The upper shell of a palm-sized toy quadcopter carries its motors and electronics. Sizes in mm from the floor under the centre; y points to the nose.
- Four motors, 7 x 20, shafts up, at (±38, ±38), tops at z 28, each with a 2.5 bush 0.5 proud. Each lifts 0.23 N, reacts 2.4 mN m at stall and needs cooling air.
- Propeller hubs turn above z 29.3.
- Lower shell: meets at z 18.5. Its six 1.4 x 4.5 tapping screws rise from z 15.9, through 0.95 of plastic, at (±28.8, ±28.8) and (±14.1, -5).
- Circuit board: top face z 21, 1.4 screws at (0, 12.3) and (0, -14), a switch underneath at (0, 25).
- Bay roof: a 0.8 plate over the battery pack, z 18.5 to 19.3, clamped between the shells.
- Two 0.7 leads run side by side along each arm, with two 0.3 lamp wires above them.
- Outboard of each motor a lamp cover's two prongs, 6.2 across, and the lamp's leads enter between z 18.5 and 20.8.
- A 1.1 aerial leaves through the ridge at y -24.8.
- Four wavy light ribs, 1.1 to 2.3 wide, pass through the roof between y 19.1 and -26.4.
- Falls of 1 m at 50 g. Bright metallic look.
- 200,000 a year.

The metallic look points to ABS, which takes metallic paint well. At 200,000 a year it is injection moulded, with 0.95 mm walls and everything open downwards from the parting at z 18.5.

Each motor sits in a crown with a 6.94 mm bore. Four crush ribs reach in to 6.8 mm, so the grip depends less on exact bore size. It must hold 2.4 / 3.5 = 0.7 N at the can's surface. A 1 mm lid takes the thrust; its 3.6 mm hole clears the bush. The crown ends at z 29, 0.3 mm under the hub. Four slots let air reach the can. They run out through the top, so the two mould halves form them without slides.

The shell screws bite 3.55 mm into bosses of 3.1 mm diameter that reach down to z 16.85. Three combs in each arm have slots 1.4 mm wide, which hold both leads while the shells close. The roof slots leave 0.2 mm round each light rib.

The part in build123d (millimetres):

```python
"""Canopy."""

import math
from functools import cache
from build123d import *

ROTOR = 38  # half the side of the rotor square
REACH = ROTOR * math.sqrt(2)
POD_ANGLES = (135, 45, -45, -135)  # front left, front right, rear right, rear left
SEAM = 18.5  # height of the parting between canopy and lower shell
WALL = 0.95
SLIDE_PLAY = 0.2
HULL = [(11.4, 25.6), (17.5, -5), (13.8, -32.8), (0, -35)]  # right half of the outline at the seam
NOSE_Y, NOSE_R, NOSE_H = 24.5, 10.5, 7.2
GUIDE_YS, GUIDE_T = (-24, 5), 0.95  # ribs that hold the bay roof down on the lower shell
ARM_HALF, ARM_FLARE, FLARE_LENGTH = 3.7, 2.3, 12
ARM_ROOT, ARM_END = -41.6, -2.6
POD_R, POD_H, POD_ROUND = 6.9, 3.7, 1.4
ROOF = [(-38, 20.8, 1), (-27, 24.6, 4.6), (-16, 27.2, 6.6), (-5, 28.4, 7.2), (6, 28.1, 7.7), (17, 26.4, 7.8), (28, 23, 7.4)]  # y, ridge height, fall to ROOF_HALF
ROOF_HALF, ROOF_SAG = 19, 0.36  # share of the fall that is reached half way out
HULL_DRAFT = 2
BORDER_H, BORDER_FRONT = 0.6, 7.2
PANEL = [(12.3, BORDER_FRONT), (15.5, -5.1), (11.9, -30.8), (0, -33)]  # inside of the raised border
BROW = [(17.8, 26.2), (27, 18.8)]  # y, z of the slope behind the nose
ARM_RIDGE, ARM_RISE, ARM_SIDE, ARM_GABLE = 3.5, 0.8, 22, 15  # height and its gain toward the pod; slopes of the side and top facets
CROWN_R, CROWN_TOP, CROWN_HOLE = 4.4, 29, 3.6
CROWN_SLOT, CROWN_SLOT_R, CROWN_SILL = 1.9, 2.8, 24
CROWN_FLARE, CROWN_BLEND, ARM_BLEND = 0.4, 1.2, 0.6  # the crown's foot spreads by the flare
VISOR_Y, VISOR_W, VISOR_L, VISOR_PROUD = 26.3, 14.4, 10.6, 0.3  # the oval on the nose
PIP_Y, PIP_D = -5.8, 2.4
AERIAL_Y, AERIAL_D = -24.8, 1.1
OUTER_RIB = [(9, 18.2, 1.8), (10.1, 15.8, 2.2), (10.6, 12.2, 2.3), (9.8, 7.8, 2.3), (9, 3, 2.1), (8.8, -2.6, 1.9), (8.9, -8.8, 1.7), (8.8, -14.8, 1.5), (8.4, -20.6, 1.3), (8, -25.2, 1.2)]  # x, y, width
INNER_RIB = [(5.4, 17.1, 2), (6.1, 14.6, 2.2), (6.4, 11.2, 2.3), (5.7, 6.8, 2.2), (4.7, 2, 2), (4.6, -3.4, 1.9), (4.8, -9.6, 1.7), (4.7, -15.4, 1.5), (4, -21.1, 1.3), (3.4, -25.8, 1.1)]
POST_W, POST_L = 1, 3  # posts that back the board's nose and the bay roof's tail
COMBS, COMB_T, COMB_MOUTH = (-8.4, -18, -25), 1.05, 0.5  # slotted ribs in each arm, into which the leads are pressed
PILOT = 1.1
BOSS_TIP = 16.85
BOSS_D = 3.1
ARM_SCREW, BODY_SCREW = -13, (14.1, -5)
MOTOR_D = 7
MOTOR_TOP = 28
MOTOR_GRIP, MOTOR_SEAT = 0.06, 2.9  # the slotted crown's bore is this much tight, over this length
CRUSH_GRIP, CRUSH_R, CRUSH_FOOT = 0.2, 0.5, 22.4  # and its four crush ribs this much
GATE_W = 6.2
GATE_H = 2.3
PACK_HALF = 11.45
BAY_ROOF_T = 0.8
BOARD_Z = 20.2
BOARD_T = 0.8
BOARD_SCREWS = [(0, 12.3), (0, -14)]
SWITCH_Y = 25
MOTOR_WIRE = 0.7
UP = (Align.CENTER, Align.CENTER, Align.MIN)
DOWN = (Align.CENTER, Align.CENTER, Align.MAX)
PODS = [Rot(0, 0, angle) * Pos(REACH, 0) for angle in POD_ANGLES]
SHELL_SCREWS = [*((pod * Pos(ARM_SCREW, 0)).position for pod in PODS), *(Vector(side * BODY_SCREW[0], BODY_SCREW[1]) for side in (-1, 1))]


def tan(degrees):
    return math.tan(math.radians(degrees))


def flat(points, plane=Plane.XY):
    """A polygon on a plane."""
    return Face(Wire.make_polygon([plane.from_local_coords(p) for p in points]))


def plan(half, z=0, inset=0):
    """A symmetric outline from its right half, given from nose to tail."""
    face = flat([*((-x, y) for x, y in half if x), *half[::-1]], Plane.XY.offset(z))
    return Face(face.outer_wire().offset_2d(-inset, kind=Kind.INTERSECTION)) if inset else face


def turned(points):
    """The solid of revolution of a profile of radii and heights."""
    return Solid.revolve(flat(points, Plane.XZ), 360, Axis.Z)


def past_slope(line, inset, way):
    """All that lies in front of a slope across the body: above it (way 1) or below it (way -1)."""
    (y0, z0), (y1, z1) = line
    normal = Vector(0, abs(z1 - z0), way * (y1 - y0)).normalized()
    face = Plane(Vector(0, y0, z0) - normal * inset, x_dir=(1, 0, 0), z_dir=normal)
    return Solid.make_box(60, 60, 30, face.shift_origin(face.from_local_coords((-30, -30))))


def flared_arm(low, high, grow, lean):
    """An arm between two heights: straight from the body, then flaring into the pod. Its sides lean in by lean."""
    start, centre = ARM_END - FLARE_LENGTH, ARM_HALF + (FLARE_LENGTH**2 + ARM_FLARE**2) / (2 * ARM_FLARE)
    below, above = (ARM_HALF + grow - (z - SEAM) * tan(lean) for z in (low, high))
    with BuildPart() as arm:
        with Locations((start, 0, low)):
            Box(FLARE_LENGTH, 2 * POD_R + 2, high - low, align=(Align.MIN, Align.CENTER, Align.MIN))
        with Locations((start, -centre, low), (start, centre, low)):
            Cone(centre - below, centre - above, high - low, align=UP, mode=Mode.SUBTRACT)
        extrude(flat([(-below, low), (below, low), (above, high), (-above, high)], Plane.YZ.offset(ARM_ROOT)), start - ARM_ROOT, dir=(1, 0, 0))
    return arm.part


def along_arm(half, rise=0):
    """A prism along an arm, from one half of its section."""
    section = flat([*half, *((-y, z) for y, z in half[::-1] if y)], Plane.YZ.offset(ARM_ROOT))
    return Solid.extrude(section, (ARM_END - ARM_ROOT, 0, rise))


@cache
def roof_solid():
    with BuildPart() as solid:
        for y, ridge, fall in ROOF:
            with BuildSketch(Plane.XZ.offset(-y)):
                with BuildLine():
                    for side in (-1, 1):
                        ThreePointArc((0, ridge), (side * ROOF_HALF / 2, ridge - ROOF_SAG * fall), (side * ROOF_HALF, ridge - fall))
                    Polyline((-ROOF_HALF, ridge - fall), (-ROOF_HALF, 8), (ROOF_HALF, 8), (ROOF_HALF, ridge - fall))
                make_face()
        loft()
    return solid.part.solid()


def roof(lift):
    """All that lies under the canopy's roof, raised by lift."""
    return roof_solid().moved(Pos(0, 0, lift))


def under_roof(depth):
    """All that lies deeper than depth inside the sloping roof."""
    return roof(-1.1 * depth)


def rib_outlines(grow, z):
    """The four wavy ribs in plan."""
    with BuildSketch(Plane.XY.offset(z)) as outlines:
        for rows in (OUTER_RIB, INNER_RIB):
            with BuildLine():
                middle = Edge.make_spline([(x, y, 0) for x, y, _ in rows])
                spots = [(Vector(x, y), middle.tangent_at((x, y, 0)) * (width / 2 + grow)) for x, y, width in rows]
                left = Spline(*(at + way.rotate(Axis.Z, 90) for at, way in spots))
                right = Spline(*(at - way.rotate(Axis.Z, 90) for at, way in spots))
                ThreePointArc(left @ 0, spots[0][0] - spots[0][1], right @ 0)
                ThreePointArc(left @ 1, spots[-1][0] + spots[-1][1], right @ 1)
            make_face()
        mirror(about=Plane.YZ)
    return outlines.sketch


@cache
def pod_head(inset):
    """The top of a pod with the crown that grips the motor: its outside (inset 0) or a surface inside it."""
    bore, shoulder = (MOTOR_D - MOTOR_GRIP) / 2, SEAM + POD_H - inset
    rim = [(0, SEAM - 1), (POD_R + 0.2 - inset, SEAM - 1), (POD_R - 0.2 * (POD_H - inset) - inset, shoulder)]
    crown = [(bore + 0.2, shoulder), (bore, MOTOR_TOP - MOTOR_SEAT), (bore, MOTOR_TOP), (0, MOTOR_TOP)] if inset else [(CROWN_R + 0.15 + CROWN_FLARE, shoulder), (CROWN_R + 0.13, shoulder + 2 * CROWN_FLARE), (CROWN_R, CROWN_TOP), (0, CROWN_TOP)]
    with BuildPart() as head:
        with BuildSketch(Plane.XZ):
            Polygon(*rim, *crown, align=None)
            fillet(vertices().filter_by(lambda v: abs(v.Y - shoulder) < 0.01).sort_by(Axis.X)[-1], POD_ROUND - inset)
            if not inset:
                fillet(vertices().group_by(Axis.Y)[-1].sort_by(Axis.X)[-1], 0.7)
                fillet(vertices().filter_by(lambda v: abs(v.Y - shoulder - 2 * CROWN_FLARE) < 0.01), CROWN_BLEND)
        revolve()
    return head.part.solid()


@cache
def canopy_form(inset):
    """Body, nose, arms and pods as one solid, running on under the seam: the outside (inset 0) or a surface inside it."""
    with BuildPart() as body:
        extrude(plan(HULL, SEAM - 1, inset), 13, taper=HULL_DRAFT)
        if inset:
            add(under_roof(inset), mode=Mode.INTERSECT)
        else:
            add(roof(BORDER_H), mode=Mode.INTERSECT)
            panel = Solid.extrude(plan([(ROOF_HALF - 1, 27), (ROOF_HALF - 1, BORDER_FRONT), *PANEL], SEAM), (0, 0, 12))
            add(panel - roof(0), mode=Mode.SUBTRACT)
        add(past_slope(BROW, inset, 1), mode=Mode.SUBTRACT)
    with BuildPart() as nose:
        with BuildSketch(Plane.XZ):
            with Locations((0, SEAM - 1)):
                Ellipse(NOSE_R + 0.08 - inset, NOSE_H + 1 - inset)
                Rectangle(NOSE_R + 1, NOSE_H + 0.98 - inset, align=Align.MIN, mode=Mode.INTERSECT)
        revolve()
    dome = Pos(0, NOSE_Y) * Rot(0, 0, -90) * nose.part
    ridge = SEAM + ARM_RIDGE - 1.05 * inset
    with BuildPart() as arm:
        add(flared_arm(SEAM - 1, ridge + ARM_RISE + 0.1, -1.1 * inset, ARM_SIDE))
        add(along_arm([(POD_R, SEAM - 3), (POD_R, ridge - POD_R * tan(ARM_GABLE)), (0, ridge)], ARM_RISE), mode=Mode.INTERSECT)
        add(pod_head(inset))
    with BuildPart() as form:
        add(body.part)
        add(dome)
        add([pod * arm.part for pod in PODS])
        if not inset:
            steep = form.edges().filter_by(GeomType.LINE).filter_by(lambda e: abs(e.tangent_at().Z) > 0.5 and abs(e.center().X) < ROOF_HALF)
            fillet([e for e in steep if abs(abs(e.center().X) - abs(e.center().Y)) < 2 * ARM_HALF and e.center().Z < SEAM + 2], ARM_BLEND)  # the arms' roots
            with BuildSketch(Plane.XY.offset(SEAM), mode=Mode.PRIVATE) as visor:
                with Locations((0, VISOR_Y)):
                    Ellipse(VISOR_W / 2, VISOR_L / 2)
            add(extrude(visor.sketch, NOSE_H + 1, mode=Mode.PRIVATE) & Pos(0, 0, VISOR_PROUD) * dome)
    return form.part


def wire_gates():
    """The notches through which the lamp covers' prongs and the lamps' leads enter the pods."""
    gate = Solid.make_box(POD_R + 1 - MOTOR_D / 2, GATE_W, GATE_H + 1, Plane((MOTOR_D / 2, -GATE_W / 2, SEAM - 1)))
    return [pod * gate for pod in PODS]


def guide_ribs(z):
    """The plan of the ribs that hold the bay roof down. They run in from the hull and end just outside the width of the battery pack below."""
    with BuildSketch(Plane.XY.offset(z)) as ribs:
        with Locations(*((PACK_HALF + SLIDE_PLAY, y) for y in GUIDE_YS)):
            Rectangle(5, GUIDE_T, align=(Align.MIN, Align.CENTER))
        mirror(about=Plane.YZ)
    return ribs.sketch


def screw_boss(height):
    """A boss for a tapping screw, cored through its whole height, with a degree of draft inside and out."""
    draft, mouth = height * tan(1.05), PILOT / 2 + 0.04
    return turned([(mouth, 0), (BOSS_D / 2, 0), (BOSS_D / 2 + draft, height), (mouth - draft, height)])


@cache
def make_canopy():
    tips = [*((at.X, at.Y, BOSS_TIP) for at in SHELL_SCREWS), *((x, y, BOARD_Z + BOARD_T) for x, y in BOARD_SCREWS)]
    with BuildPart() as comb:
        with BuildSketch(Plane.YZ):
            Polygon((MOTOR_WIRE + COMB_MOUTH, SEAM), (ARM_HALF + 0.5, SEAM), (ARM_HALF + 0.5, SEAM + 5), (MOTOR_WIRE - 0.06, SEAM + 5), (MOTOR_WIRE, SEAM + COMB_MOUTH), align=None)
            mirror(about=Plane.YZ)
        extrude(amount=COMB_T / 2, both=True)
    with BuildPart() as bosses:
        with Locations(*tips):
            add(screw_boss(9))
        with BuildSketch(Plane.XY.offset(BOARD_Z + BOARD_T)):  # backs the board behind the switch
            with Locations((0, SWITCH_Y + 2.3)):
                Rectangle(POST_L, POST_W)
        extrude(amount=9, taper=-1)
        extrude(guide_ribs(SEAM + BAY_ROOF_T), 9, dir=(0, 0, 1), taper=-1)
        with BuildSketch(Plane.XY.offset(SEAM + BAY_ROOF_T)):
            with Locations((0, HULL[-1][1] + 0.3)):
                Rectangle(POST_W, POST_L, align=(Align.CENTER, Align.MIN))
        extrude(amount=9, taper=-1)
        add([pod * Pos(x, 0) * comb.part for pod in PODS for x in COMBS])
        crush_rib = turned([(0, CRUSH_FOOT), (0.15, CRUSH_FOOT), (CRUSH_R - 0.1, CRUSH_FOOT + 0.8), (CRUSH_R, MOTOR_TOP + 0.2), (0, MOTOR_TOP + 0.2)])
        add([pod * Rot(0, 0, angle) * Pos((MOTOR_D - CRUSH_GRIP) / 2 + CRUSH_R, 0) * crush_rib for pod in PODS for angle in range(45, 360, 90)])
    with BuildPart() as slot:
        with BuildSketch(Plane.YZ.offset(CROWN_SLOT_R)):
            Polygon((-CROWN_SLOT / 2 + 0.2, CROWN_SILL), (CROWN_SLOT / 2 - 0.2, CROWN_SILL), (CROWN_SLOT / 2 + 0.1, CROWN_TOP + 1), (-CROWN_SLOT / 2 - 0.1, CROWN_TOP + 1), align=None)
        extrude(amount=CROWN_R)
    slots = rib_outlines(SLIDE_PLAY, SEAM + 3)
    with BuildPart() as canopy:
        add(canopy_form(0))
        with Locations((0, PIP_Y, CROWN_TOP)):  # the gate's pip
            Cylinder(PIP_D / 2, 1.2, align=DOWN)
        split(bisect_by=Plane.XY.offset(SEAM))
        add(canopy_form(WALL) - bosses.part, mode=Mode.SUBTRACT)
        with Locations(*((at.X, at.Y, BOSS_TIP) for at in SHELL_SCREWS)):  # the bosses reach down into the lower shell
            add(screw_boss(SEAM - BOSS_TIP))
        extrude(slots, 9, dir=(0, 0, 1), mode=Mode.SUBTRACT)
        with BuildSketch(Plane.XY.offset(SEAM + 3)):
            with Locations((0, AERIAL_Y)):
                SlotOverall(3.6, AERIAL_D + 0.4, rotation=90)
        extrude(amount=9, mode=Mode.SUBTRACT)
        add([pod * Rot(0, 0, angle) * slot.part for pod in PODS for angle in range(0, 360, 90)], mode=Mode.SUBTRACT)
        with Locations(*(pod * Pos(0, 0, MOTOR_TOP) for pod in PODS)):
            Cylinder(CROWN_HOLE / 2, 2, align=UP, mode=Mode.SUBTRACT)
        add(wire_gates(), mode=Mode.SUBTRACT)
    return canopy.part


result = make_canopy()
```
